The colder of two linked pistons in a cryopump's cold head works between 77 K at its top and below 20 K at its foot. It holds 80 g of lead shot, which packs at about 7 g/cm³ and stores cold as helium flows through.

Heights from its lower face, at the bottom of a 13 mm stroke:

- Copper bore 18.3 mm up to 23.5, to be swept by the cold gas. Above it, steel bore 18 mm.
- Plug, 13.9 mm, from 0 to 12, with a gas gallery at 9.5.
- Seal centred at 92: two slit rings, 1.5 wide and 1.3 thick; behind them a 1 mm ring, then a 1.5 mm garter spring with 0.2 mm of play.
- The first piston's lower face at 113.5. A 14 mm socket goes 12.5 deep into it, with a 7 mm gas hole beyond and a 4 mm cross pin at 120.

The two bores may be slightly out of line. The pressure drop loads the piston with 13 N. Make 300 a year.

Little heat may creep from 77 K to the cold foot, so I turn this piston from 20 mm phenolic laminate rod.

The shot needs 80 / 7 = 11.4 cm³. A 14 mm bore, 74 mm long above the plug, gives that and leaves a 1.9 mm wall in the 17.8 mm body. Six 1.5 mm side holes at the plug's gallery let the gas into the 0.25 mm gap beside the copper. They stay within the copper over the whole stroke.

The seal stack is 1.3 + 1 + 1.5 + 0.2 = 4 mm deep, so its groove has a 10 mm floor. It lies above the shot, where only a 7 mm gas bore runs inside. The remaining 1.5 mm wall has a section of 40 mm², and 13 N gives it 0.3 MPa.

The body stops 0.5 mm short of the first piston. A 13.8 mm tang enters the socket, and its cross hole is 4.2 mm for the 4 mm pin. This play lets the piston follow its own bore.

The model, in build123d:

```python
"""Second displacer."""

from build123d import *

BORE_1 = 38
BORE_2 = 18
STATION_1_Z = 160
STATION_1_FLOOR = 10
STATION_2_Z = 50
STATION_T = 6
TANG_D, TANG_L, TANG_BORE, BED_2_D, BED_2_L, PLUG_2_L = 14, 12, 7, 14, 74, 12
LINK_PIN = 4
LINK_PIN_AT = 6.5
RING_T = 1.3
RING_GROOVE = 3.15
BACKING_T = 1
GARTER_D = 1.5
GARTER_PLAY = 0.2
PLUG_2_HOLE = 1.5
OUTLET_2_AT = 9.5
SEAL_2_AT = 92
DISPLACER_1_Z = STATION_1_Z + STATION_1_FLOOR
FLOOR_2_Z = STATION_2_Z + STATION_T
DISPLACER_2_Z = FLOOR_2_Z + 0.5
BODY_2_L = DISPLACER_1_Z - DISPLACER_2_Z
CENTRE = [(0, 0)]
OUTLETS = (30, 90, 150)  # cross holes lead the gas into the gap between displacer and station


def steps(z, *rows):
    """Corners (diameter, z) of a turned outline that starts at z. A row: diameter, z of its end, chamfer at its start, at its end."""
    corners = []
    for d, end, *chamfers in rows:
        first, last = chamfers or (0, 0)
        corners += [(d - 2 * first, z)] * bool(first) + [(d, z + abs(first)), (d, end - abs(last))] + [(d - 2 * last, end)] * bool(last)
        z = end
    return corners


DISPLACER_2 = {"outside": steps(0, (BORE_2 - 0.2, BODY_2_L - 0.5, 0.5, 0), (TANG_D - 0.2, BODY_2_L + TANG_L, 0, 0.5)),
               "inside": steps(0, (BED_2_D, PLUG_2_L + BED_2_L), (TANG_BORE, BODY_2_L + TANG_L - 1.3)) + [(TANG_BORE + 1.5, BODY_2_L + TANG_L)],
               "grooves": [(BORE_2 - 2 * (RING_T + BACKING_T + GARTER_D + GARTER_PLAY), SEAL_2_AT, RING_GROOVE)]}
DOWN = (Align.CENTER, Align.CENTER, Align.MAX)


def turned(outside, inside, grooves=(), recesses=()):
    with BuildPart() as piece:
        with BuildSketch(Plane.XZ):
            Polygon(*[(d / 2, z) for d, z in outside + inside[::-1]], align=None)
            for cuts, side in ((grooves, Align.MIN), (recesses, Align.MAX)):
                for d, z, width in cuts:
                    with Locations((d / 2, z)):
                        Rectangle(d / 2, width, align=(side, Align.CENTER), mode=Mode.SUBTRACT)
        revolve(axis=Axis.Z)
    return piece.part


def holes(plane, places, d, depth):
    """Holes into the piece in hand, from a plane that looks out of it."""
    with Locations(*[plane.location * Pos(*place) for place in places]):
        Cylinder(d / 2, depth, align=DOWN, mode=Mode.SUBTRACT)


def side(x, z):
    return Plane((x, 0, z), z_dir=(x, 0, 0))


def outlets(z, d):
    with Locations(*[Rot(0, 0, angle) * Location((0, 0, z), (0, 90, 0)) for angle in OUTLETS]):
        Cylinder(d / 2, BORE_1, mode=Mode.SUBTRACT)


with BuildPart() as displacer:
    add(turned(**DISPLACER_2))
    holes(side(TANG_D / 2, BODY_2_L + LINK_PIN_AT), CENTRE, LINK_PIN + 0.2, TANG_D)  # it floats on the pin
    outlets(OUTLET_2_AT, PLUG_2_HOLE)

result = displacer.part
```
